At the end of a quadcopter's arm, this part joins the tube to the motor and holds the speed controller. The arm is tuned against vibration, so the joint must be stiff and light.

Datum: rotor axis and tube axis; x outward, z up, mm.
- Carbon tube, 30 outside, 1.5 wall, easily crushed; ends at x −51, with a 3 mm pin hole on top at x −63.5.
- Motor seat at z 19: four M4 on a 36 circle, at 45° to the arm. Its bell turns above z 25.
- Three leads rise through a grommet seat 19 × 7.2, across the arm at x 21.5.
- Controller below: 58 × 32, centred at x −13, M3 at x −14, y ±20; it sheds heat upward through a soft pad.
- Cover from below, sealing at z 4.5: M3 at (−44, ±23) and (10, ±24).
- Foam seal on the clamp's end face at x −51, round the leads that leave the tube; it closes the cover's tail.
- Thrust 64 N, torque up to 3 N m.
- Outdoors; 400 a year.

Stiffness at little mass asks for a thin plate with a deep edge. I mill it from 6061-T6 in three set-ups. The motor's plate is 3.5 mm thick, and a rib 1.6 mm thick and 11 deep runs round it from the clamp. Near the clamp, where the plate is about 55 mm wide, the two ribs make the section some ten times stiffer than the plate alone. The rib's lower face is also the cover's sealing rim, with bosses inside it for the screws.

The clamp is 25 mm long and slit on one side by 1.6 mm. Two M3 screws close it, tightened only to 0.6 N m to spare the tube. A pin through the top sets the motor upright.

The M4 motor screws are countersunk from below, because the controller's pad lies across them. The aluminium then carries the controller's heat away.

CAD program (CadQuery, mm):

```python
"""Motor mount."""

import math
import cadquery as cq

CORNERS = (45, 135, 225, 315)  # the motor's screws, in degrees from the arm
ARM_REACH = 555.5
CLEAR = {2: 2.4, 2.5: 2.9, 3: 3.4, 4: 4.5, 5: 5.2}  # clearance holes
PIN_PRESS = 0.03  # dowel holes are reamed so much under size
MOUTH = 162
KEY_D = 3
TUBE_D = 30
TUBE_L = 358.5
TUBE_IN = 16
MOUNT_TOP, MOUNT_T, MOUNT_R, MOUNT_TAIL, MOUNT_HALF = 19, 3.5, 31, -76, 25
MOUNT_UNDER = MOUNT_TOP - MOUNT_T
TUBE_END = MOUTH - TUBE_IN + TUBE_L - ARM_REACH
CLAMP_END, CLAMP_R, LUG_DOWN, SLIT = TUBE_END, 18.5, 6, 1.6  # the tube runs right through the clamp and ends flush with it, against the foam seal
CROWN_HALF, LUG_UP, FLANGE_X = 6, 10, CLAMP_END - 4
RIM_Z, RIM_WALL, RIM_BOSS, RIM_ROUND, RIM_TAP = 4.5, 1.6, 8, 5, 7  # a rib runs from the clamp's flange right round the plate
PINCH_X, PINCH_Y, PINCH_SEAT, PINCH_DEPTH, TUBE_PIN_X = (-70, -57), 20.5, 6.5, 9, -63.5  # the clamp's screws are tightened to 0.6 N m, to spare the tube's wall
MOTOR_BOLT_R = 18
PHASE_X = 21.5
PHASE_SLOT = (19, 7.2)
ESC_SCREW = (-14, 20)
COVER_SCREWS = [(x, s * y) for x, y in ((-44, 23), (10, 24)) for s in (1, -1)]


def posts(d, spots, z0, z1):
    """Upright cylinders at each of the spots."""
    return cq.Workplane("XY", origin=(0, 0, z0)).pushPoints(spots).circle(d / 2).extrude(z1 - z0)


def pair(x, y):
    return [(x, y), (-x, y)]


def polar(r, angle):
    return r * math.cos(math.radians(angle)), r * math.sin(math.radians(angle))


def bolt_circle(r):
    return [polar(r, a) for a in CORNERS]


def tangent(point, r, side):
    """Where a line from the point touches a circle about the origin."""
    return polar(r, math.degrees(math.atan2(point[1], point[0]) + side * math.acos(r / math.hypot(*point))))


def mount_outline(tail, inset=0):
    """The plate's outline from the tail forward, drawn in by the inset all round."""
    nx, ny = tangent((MOUNT_TAIL / MOUNT_R, MOUNT_HALF / MOUNT_R), 1, -1)
    r, x = MOUNT_R - inset, tail + inset
    y = (r - nx * x) / ny
    return (
        cq.Workplane("XY", origin=(0, 0, RIM_Z))
        .moveTo(r * nx, r * ny)
        .lineTo(x, y)
        .lineTo(x, -y)
        .lineTo(r * nx, -r * ny)
        .threePointArc((r, 0), (r * nx, r * ny))
        .close()
    )


def round_the_tube(x, corners):
    """A section whose belly follows the tube, through corners from the right over the top to the left."""
    right, left = tangent(corners[0], CLAMP_R, -1), tangent(corners[-1], CLAMP_R, 1)
    section = cq.Workplane("YZ", origin=(x, 0, 0)).moveTo(*left).threePointArc((0, -CLAMP_R), right)
    for corner in corners:
        section = section.lineTo(*corner)
    return section.close()


def clamp_section():
    return round_the_tube(MOUNT_TAIL, [(MOUNT_HALF, -LUG_DOWN), (MOUNT_HALF, LUG_UP), *pair(CROWN_HALF, MOUNT_TOP)])


def flange_section():
    return round_the_tube(FLANGE_X, [(MOUNT_HALF, -LUG_DOWN), *pair(MOUNT_HALF, MOUNT_TOP), (-MOUNT_HALF, -LUG_DOWN)])


def mount_hollow():
    """Inside the rib, between the bosses of the cover's screws, with the cutter's round corners."""
    return (
        mount_outline(CLAMP_END - RIM_WALL, RIM_WALL + RIM_ROUND)
        .extrude(MOUNT_UNDER - RIM_Z)
        .cut(posts(RIM_BOSS + 2 * RIM_ROUND, COVER_SCREWS, RIM_Z - 1, MOUNT_UNDER + 1))
        .faces("<Z")
        .wires()
        .toPending()
        .offset2D(RIM_ROUND)
        .extrude(MOUNT_UNDER - RIM_Z, combine=False)
    )


ESC_SCREWS = [(ESC_SCREW[0], s * ESC_SCREW[1]) for s in (1, -1)]

mount = (
    mount_outline(FLANGE_X)
    .extrude(MOUNT_TOP - RIM_Z)
    .cut(mount_hollow())
    .union(flange_section().extrude(CLAMP_END - FLANGE_X))
    .union(clamp_section().extrude(FLANGE_X - MOUNT_TAIL))
)

tube = cq.Workplane("YZ", origin=(MOUNT_TAIL, 0, 0)).circle((TUBE_D + 0.05) / 2).extrude(TUBE_END - MOUNT_TAIL)
mount = mount.cut(tube).faces("<X").edges("%CIRCLE").edges(cq.selectors.RadiusNthSelector(0)).chamfer(0.4)

slit = cq.Workplane("XY", origin=(MOUNT_TAIL, 0, 0)).box(
    CLAMP_END - MOUNT_TAIL, MOUNT_R, SLIT, centered=(False, False, True)
)
pinch = [(x, PINCH_Y) for x in PINCH_X]
phase_slot = cq.Workplane("XY").center(PHASE_X, 0).slot2D(*PHASE_SLOT, 90).extrude(MOUNT_TOP)
mount = (
    mount.cut(slit)
    .cut(posts(PINCH_SEAT, pinch, -CLAMP_R, -LUG_DOWN))
    .cut(posts(CLEAR[3], pinch, -LUG_DOWN, 0))
    .cut(posts(3, pinch, 0, PINCH_DEPTH))
    .cut(posts(KEY_D - PIN_PRESS, [(TUBE_PIN_X, 0)], 0, MOUNT_TOP))
    .cut(posts(3, ESC_SCREWS, MOUNT_UNDER, MOUNT_TOP))
    .cut(posts(3, COVER_SCREWS, RIM_Z, RIM_Z + RIM_TAP + 1))
    .cut(phase_slot)
    .copyWorkplane(cq.Workplane("YX", origin=(0, 0, MOUNT_UNDER)))
    .pushPoints(bolt_circle(MOTOR_BOLT_R))
    .cskHole(CLEAR[4], 9, 90)
)

result = mount
```
